Users sometimes empty a sample cell over the reference place of our spectrophotometer. This part catches the liquid, water or ethanol, and leads it past the electronics while the beam still passes through.

Heights are from the bench's top, positions from the cell's axis. The beam crosses at +26 mm, through two silica windows 16 mm across and 1 mm thick.

- Above: the deck's drip skirt, 38.2 x 41.2 mm, the longer side across the beam, ends at +46 mm. The deck itself is at +50 mm. The two must not touch.
- Inside: the cell holder's plate rests at +46.5 mm, with screws 14.2 mm to each side, across the beam. Its 17.5 mm square pocket hangs to +15.5 mm. A spring's screw, 12.4 mm out both ways, reaches +39.7 mm.
- Below: the 3 mm bench has a 9.4 mm hole on the axis and three 4 mm holes on a 9.2 mm radius, at 45°, 165° and 285° from the beam's direction. A drain with an 11 mm mouth starts at -16 mm; it must not push on the bench.
- Screws: 2.9 x 9.5 mm, thread-forming, through the 3 mm bench and the holder's 3 mm plate.

3,000 a year.

The liquid needs an unbroken way down, so funnel, window box and spout are one moulding. Black PBT with 30% glass stands water and ethanol and reflects little stray light.

The rim is at +48.5 mm. It overlaps the drip skirt by 2.5 mm with over 1 mm of air all round, so drips fall inside and the deck never touches the bench.

Down to +38 mm the funnel is wide, for the holder's spring and screws. By +35 mm it has narrowed to a 25.6 mm box, just above the windows, which leaves about 2 mm round the pocket. The shoulder slopes by at least 13° and the floor by at least 20°, so liquid runs on.

The windows are bonded from outside into 16.3 mm seats, each with a 13.6 mm opening.

The spout's bore is 5.6 mm, narrowing to 5 mm. It reaches 5 mm into the drain with about 1.2 mm of air round it, so the base can't push on the bench.

Three feet take screws from below, and two posts carry the holder. All five holes are blind, so no screw opens a leak.

CAD program (CadQuery, mm):

```python
"""Reference well. The bench's top is at Z = 80, the cell's axis at X = Y = 0, and the beam runs towards +X."""

from math import cos, radians, sin, tan
import cadquery as cq


def polar(r, angle, about=(0, 0)):
    return about[0] + r * cos(radians(angle)), about[1] + r * sin(radians(angle))


WALL = 3
PILOT = {2.2: 1.8, 2.9: 2.4, 3.5: 2.9}
BENCH_Z = 80
BEAM_Z = 106
HOLDER_Z = 129.5
HOLDER_HOLES = [(0, -14.2), (0, 14.2)]
CHIMNEY_W, CHIMNEY_L, CUP_Z, CUP_W, CUP_SHOULDER, CUP_FLOOR = 35, 38, 128.5, 25.6, 115, 87
SPOUT_D = 9
SPOUT_Z = 59
CUP_FEET = [polar(9.2, a) for a in (45, 165, 285)]
WELL_WALL = 2
WINDOW_D = 16


def peg(points, d, root, tip, draft=0.6):
    """Round bosses or cored holes, d across at the root and narrowing to the tip."""
    h = abs(tip - root)
    direction = cq.Vector(0, 0, 1 if tip > root else -1)
    cone = cq.Solid.makeCone(d / 2, d / 2 - h * tan(radians(draft)), h, cq.Vector(0, 0, 0), direction)
    return cq.Workplane(origin=(0, 0, root)).pushPoints(points).eachpoint(lambda loc: cone.moved(loc))


def pilot(screw, mouth, bottom, points):
    """Cored holes in which a screw forms its thread."""
    return peg(points, PILOT[screw], mouth, bottom)


def rect(width, length, r, z):
    return cq.Sketch().rect(width, length).vertices().fillet(r).moved(cq.Location((0, 0, z)))


def chimney_plan(grow, z):
    """The deck's opening over the reference well."""
    return rect(CHIMNEY_W + 2 * grow, CHIMNEY_L + 2 * grow, 3 + grow, z)


def window_seat(side, depth=4, length=12):
    """A round seat for a window, and the hole behind it."""
    plane = cq.Workplane("YZ", origin=(side * (CUP_W / 2 - 1), 0, BEAM_Z))
    pocket = plane.circle((WINDOW_D + 0.3) / 2).extrude(side * length)
    through = plane.circle((WINDOW_D - 2.4) / 2).extrude(-side * depth)
    return pocket.union(through)


def cup_body(inset):
    """A funnel from round the deck's drip skirt, past the windows, down to the spout."""
    rise = 0.8 * inset
    sections = [chimney_plan(4.8 - inset, CUP_Z), chimney_plan(4.6 - inset, CUP_SHOULDER + 3 + rise)]
    for half, z in ((CUP_W / 2, CUP_SHOULDER), (CUP_W / 2 - 0.3, CUP_FLOOR + 4), (SPOUT_D / 2 + 0.5, CUP_FLOOR)):
        sections.append(rect(2 * (half - inset), 2 * (half - inset), 4 - inset, z + rise))
    return cq.Workplane().placeSketch(*sections).loft(ruled=True)


result = (
    cup_body(0)
    .union(peg(CUP_FEET, 6.4, CUP_FLOOR + 5, BENCH_Z))
    .cut(pilot(2.9, BENCH_Z, BENCH_Z + 7.5, CUP_FEET))
    .union(peg([(0, 0)], SPOUT_D, CUP_FLOOR, SPOUT_Z))
    .cut(cup_body(WELL_WALL))
    .cut(peg([(0, 0)], SPOUT_D - 3.4, CUP_FLOOR + 2, SPOUT_Z))
    .union(peg(HOLDER_HOLES, 6.4, CUP_SHOULDER + 1.5, HOLDER_Z - WALL))
    .cut(pilot(2.9, HOLDER_Z - WALL, HOLDER_Z - WALL - 8, HOLDER_HOLES))
    .cut(window_seat(-1))
    .cut(window_seat(1))
)
```
